- Turns on a robot's upright first axis and carries the level second joint.
- Datum: where the two axes cross; x up, z along the second axis.
- Below, at x = −136: an aluminium turntable, 190 mm across and 14 mm thick, with a raised pilot 112 x 3 mm. Cables come up through its middle.
- Second reducer: flange 175 mm, seated at z = 38; body 140 mm; twelve M6 on a 158 mm circle. A seal of 178 x 7 mm sits in front. The next link begins at z = 68. To set the joint's zero, a 4 mm gauge enters both a slot in this part's rim, on the +y side, and a hole in that link.
- Motor: face at z = −32, pilot 70 mm, four M6 on a 90 mm circle.
- An M25 conduit fitting leaves towards −z at x = −106, z = −96. A bracket for the conduit screws on at y = 98, x = −104, z = −26, with two M5 16 mm apart. The motor's cables leave by an M12 gland at the side.
- Peak torque about z: 700 N m.
- Indoors, dusty; 200 a year.

The part has to be a gear housing, a bracket and a cable duct at once. One hollow A356 sand casting does all three, with a single core and five milling set-ups. Its outline is drafted from a parting plane through both axes.

A drum 196 mm across surrounds the reducer's seat with 8 mm walls behind it. Below, the drum flows into a neck that widens to the 190 mm foot. The neck is hollow, so the harness runs from the turntable to the conduit outlet inside it.

Eight M8 screws on a 170 mm circle hold the foot. At 700 N m the worst one sees 700,000×65/15,000 = 3.0 kN, well below the 18 kN of its tightening. Their heads sit on hardened washers in 17 mm spots, since aluminium would creep under bare heads. A 4 mm dowel clocks the foot. The seal's bore is cut with the reducer's seat, so the two run true.

CAD program (CadQuery, mm):

```python
"""Shoulder."""

import math
import cadquery as cq


class Screws:
    """A set of screws: thread, length, the thickness that they clamp, their places on the joint face, and the washer under each head."""

    def __init__(self, m, length, grip, points, washer=(0, 0, 0)):
        self.m = m
        self.length = length
        self.grip = grip
        self.points = points
        self.washer = washer


class Reducer:
    """A hollow strain wave unit with its crossed roller bearing. Heights count from the seat of its flange."""

    def __init__(self, od, body, out_z, seal, flange_screws):
        self.od = od
        self.body = body
        self.out_z = out_z
        self.seal = seal  # shaft, bore and width of the joint's dust seal, a slim one made to order
        self.flange_screws = flange_screws


class Servo:
    """An AC servo with brake and encoder. Heights count from its flange face."""

    def __init__(self, flange, pilot, pcd):
        self.flange = flange
        self.pilot = pilot
        self.pcd = pcd


def circle(pcd, count, start=0.0):
    turns = [math.radians(start + 360 * k / count) for k in range(count)]
    return tuple((pcd / 2 * math.cos(a), pcd / 2 * math.sin(a)) for a in turns)


def grid(xs, ys):
    return tuple((x, y) for x in xs for y in ys)


def row(pitch, count, middle=0.0):
    return tuple(middle + pitch * (k - (count - 1) / 2) for k in range(count))


def level(z, way=1, x=0, y=0):
    return cq.Plane((x, y, z), (1, 0, 0), (0, 0, way))


def across(x, way=1, y=0, z=0):
    return cq.Plane((x, y, z), (0, way, 0), (way, 0, 0))


def side(y, way=1, x=0, z=0):
    return cq.Plane((x, y, z), (-way, 0, 0), (0, way, 0))


PITCH = {3: 0.5, 4: 0.7, 5: 0.8, 6: 1, 8: 1.25, 10: 1.5, 12: 1.75, 16: 2}
CLEARANCE = {3: 3.4, 4: 4.5, 5: 5.5, 6: 6.6, 8: 9, 10: 11, 12: 13.5}
WASHER = {6: (6.4, 12, 1.6), 8: (8.4, 16, 1.6), 12: (13, 24, 2.5)}  # ISO 7089, hardened to 300 HV, under each cap head that bears on a casting
WASHER_SPOT = {6: 14, 8: 17, 12: 26}
DRAFT = 2
J2_RISE = 150
SIZE_40 = Reducer(175, 140, 30, (160, 178, 7), Screws(6, 30, 14, circle(158, 12, 15)))
SEAL_GAP = 2  # between a housing's rim and the next link
PILOT = 3  # depth of a centring
SERVO_1200 = Servo(10, 70, 90)
ZERO_PIN = 4
ZERO_SLOT_DEPTH = 2.5
LINK_DOWEL, LINK_DOWEL_DEPTH = (4, 12), 7  # it clocks the pieces of one link
PEDESTAL_D = 190
TURNTABLE_T = 14
J2_SEAT, J2_SEAT_DEPTH, J2_MOTOR, J2_SPOT, DRUM_D = 38, 29, -32, 120, 196
J2_FACE = J2_SEAT + SIZE_40.out_z
SHOULDER_FOOT = TURNTABLE_T - J2_RISE
SHOULDER_PILOT, SHOULDER_SPOT_H = 112, 40
SHOULDER_SCREWS = Screws(8, 25, 10, tuple(p for a in (63, 81, 99, 117, -40, -62, -118, -140) for p in circle(170, 1, a)), washer=WASHER[8])
SHOULDER_DOWEL = ((0, 85),)
SHOULDER_GLAND = (-106, -96)  # x, z
CONDUIT_THREAD = 25
GLAND_THREAD = 12
J2_GLAND_Y, J2_GLAND_Z = 96, 2
DRUM_BOSS, DRUM_BOSS_D = side(101, x=-24, z=44), 18
STAY_Y = 98
STAY_X = -104
STAY_Z = -26
STAY_T = 5
STAY_SCREWS = Screws(5, 12, STAY_T, grid(row(16, 2), (0,)))
J2_MOTOR_SCREWS = Screws(6, 20, SERVO_1200.flange, circle(SERVO_1200.pcd, 4, 45))


def outline(points):
    """A closed sketch. A third number rounds that corner, or chamfers it if it is negative."""
    if sum(a[0] * b[1] - a[1] * b[0] for a, b in zip(points, [*points[1:], points[0]])) < 0:
        points = points[::-1]
    sketch = cq.Sketch().polygon([p[:2] for p in [*points, points[0]]])
    for x, y, size in [p for p in points if len(p) > 2]:
        corner = sketch.reset().vertices(cq.selectors.NearestToPointSelector((x, y, 0)))
        sketch = corner.fillet(size) if size > 0 else corner.chamfer(-size)
    return sketch.reset()


def turned(profile, plane=level(0)):
    """Revolves a profile of (radius, height) about the plane's normal."""
    upright = cq.Plane(plane.origin, plane.xDir, plane.yDir * -1)
    return cq.Workplane(upright).placeSketch(outline(profile)).revolve(360, (0, 0, 0), (0, 1, 0))


def rod(d, z0, z1, plane=level(0), points=((0, 0),)):
    return cq.Workplane(plane).workplane(offset=min(z0, z1)).pushPoints(points).circle(d / 2).extrude(abs(z1 - z0))


def thread_depth(screws):
    return math.ceil(screws.length - screws.grip - screws.washer[2] + 1.5 * PITCH[screws.m])


def tap(screws, plane, through=0):
    """Tapped holes below the joint face: through a wall, or blind with the drill going three pitches deeper."""
    holes = rod(screws.m, -(through or thread_depth(screws)), 0, plane, screws.points)
    if not through:
        holes = holes.union(rod(screws.m - PITCH[screws.m], -thread_depth(screws) - 3 * PITCH[screws.m], 0, plane, screws.points))
    return holes


def clear(screws, plane, sink):
    """Clearance holes above the joint face, counterbored; sink: the height of the metal over the heads' seats."""
    holes = rod(CLEARANCE[screws.m], 0, screws.grip, plane, screws.points)
    return holes.union(rod(WASHER_SPOT[screws.m], screws.grip, screws.grip + sink, plane, screws.points))


def seat(unit, depth):
    """The bore for a reducer and for the lip seal in front of it."""
    rim, (_, seal, width) = unit.out_z - SEAL_GAP, unit.seal
    return [(0, rim), (seal / 2 + 0.6, rim), (seal / 2, rim - 0.6), (seal / 2, rim - width), (unit.od / 2 + 0.4, rim - width), (unit.od / 2 + 0.4, 0),
            (unit.body / 2, 0, -0.8), (unit.body / 2, -depth), (0, -depth)]


def zero_slot(unit, plane):
    """The gauge's slot in the rim, along the x of the reducer's seat."""
    rim = unit.out_z - SEAL_GAP
    return (
        cq.Workplane(plane)
        .workplane(offset=rim - ZERO_SLOT_DEPTH)
        .center(unit.seal[1] / 2 + 5, 0)
        .rect(16, ZERO_PIN)
        .extrude(ZERO_SLOT_DEPTH)
    )


def dowel_hole(points, plane):
    return rod(LINK_DOWEL[0], -LINK_DOWEL_DEPTH, LINK_DOWEL_DEPTH, plane, points)


def recess(d, depth):
    """A centring bore with its lead-in."""
    return [(0, 0), (d / 2 + 0.5, 0), (d / 2, -0.5), (d / 2, -depth), (0, -depth)]


def section(x, half, z0, z1, n):
    """A casting's outline across x, drafted from the parting at y = 0. n: 2 is an ellipse, 4 nearly square."""
    middle, high, lean = (z0 + z1) / 2, (z1 - z0) / 2, math.tan(math.radians(DRAFT)) * min(n - 2, 1)
    points = []
    for c, s in circle(2, 32):
        r = (abs(c) ** n + abs(s) ** n) ** (-1 / n)
        points.append(cq.Vector(x, half * r * s, middle - (high - lean * abs(half * r * s)) * r * c))
    return cq.Wire.assembleEdges([cq.Edge.makeSpline(points, periodic=True, parameters=list(range(33)))])


def flowing(rows):
    return cq.Workplane(obj=cq.Solid.makeLoft([section(*r) for r in rows]))


PRINT = 25


def shoulder_skin():
    r, foot, rim = DRUM_D / 2, PEDESTAL_D / 2, J2_FACE - SEAL_GAP
    skin = flowing([(SHOULDER_FOOT + 8, 92, -92, 92, 2), (-116, 92, -78, 74, 2.3), (-98, 93, -58, 60, 2.8), (-70, 94, -38, 56, 3.4), (-10, 93, -20, 54, 4)])
    skin = skin.union(turned([(0, J2_MOTOR), (62, J2_MOTOR), (r, J2_MOTOR + 2, 26), (r, rim - 12, 20), (r - 5, rim), (0, rim)]))
    # the seam between the neck and the drum
    skin = (
        skin.edges()
        .filter(lambda e: e.geomType() not in ("LINE", "CIRCLE") and e.BoundingBox().xmin > -r - 10)
        .fillet(8)
    )
    return (
        skin
        .union(turned([(0, 0), (foot, 0), (foot, 12, 4), (0, 16)], across(SHOULDER_FOOT)))
        .union(rod(42, SHOULDER_GLAND[1], -30, points=((SHOULDER_GLAND[0], 0),)))
        .union(turned([(0, 0), (15, 0), (18, -30), (0, -30)], side(STAY_Y, x=STAY_X, z=STAY_Z)))
        .union(turned([(0, 0), (DRUM_BOSS_D / 2, 0, 2), (DRUM_BOSS_D / 2 + 2, -14), (0, -14)], DRUM_BOSS))
    )


def shoulder_room():
    r, mouth, motor = DRUM_D / 2 - 8, SIZE_40.body / 2 - 3, SERVO_1200.pilot / 2 - 3
    return (
        flowing([(-122, 68, -60, 60, 2), (-108, 78, -56, 54, 2.4), (-94, 82, -46, 50, 2.8), (-70, 84, -29, 46, 3.2), (-30, 80, -16, 42, 3.4)])
        .cut(turned([(0, J2_SEAT - 27), (r + 1, J2_SEAT - 26, 4), (r + 1, J2_FACE), (0, J2_FACE)]))
        .union(turned([(0, J2_MOTOR - PRINT), (motor, J2_MOTOR - PRINT), (motor, J2_MOTOR + 10), (r, J2_MOTOR + 11, 18), (r, J2_SEAT - 25, 5), (mouth, J2_SEAT - 24),
                       (mouth, J2_SEAT + 3), (r - 5, J2_SEAT + 4, 3), (r - 5, J2_FACE + PRINT), (0, J2_FACE + PRINT)]))
        .union(rod(SHOULDER_PILOT - 6, -PRINT, 18, across(SHOULDER_FOOT)))
    )


shoulder = (
    shoulder_skin()
    .cut(shoulder_room())
    .cut(turned(seat(SIZE_40, J2_SEAT_DEPTH), level(J2_SEAT)))
    .cut(zero_slot(SIZE_40, level(J2_SEAT).rotated((0, 0, 90))))
    .cut(tap(SIZE_40.flange_screws, level(J2_SEAT)))
    .cut(rod(J2_SPOT, 0, 14, level(J2_MOTOR, -1)))
    .cut(turned(recess(SERVO_1200.pilot, 12), level(J2_MOTOR, -1)))
    .cut(tap(J2_MOTOR_SCREWS, level(J2_MOTOR, -1), through=12))
    .cut(turned(recess(SHOULDER_PILOT, PILOT + 1), across(SHOULDER_FOOT, -1)))
    .cut(clear(SHOULDER_SCREWS, across(SHOULDER_FOOT), sink=SHOULDER_SPOT_H))
    .cut(dowel_hole(SHOULDER_DOWEL, across(SHOULDER_FOOT)))
    .cut(rod(CONDUIT_THREAD, SHOULDER_GLAND[1], SHOULDER_GLAND[1] + 14, points=((SHOULDER_GLAND[0], 0),)))
    .cut(rod(CONDUIT_THREAD - 1.5, SHOULDER_GLAND[1], -38, points=((SHOULDER_GLAND[0], 0),)))
    .cut(rod(20, 0, 4, side(J2_GLAND_Y, z=J2_GLAND_Z)))
    .cut(rod(GLAND_THREAD, -10, 0, side(J2_GLAND_Y, z=J2_GLAND_Z)))
    .cut(tap(STAY_SCREWS, side(STAY_Y, x=STAY_X, z=STAY_Z)))
)

result = shoulder
```
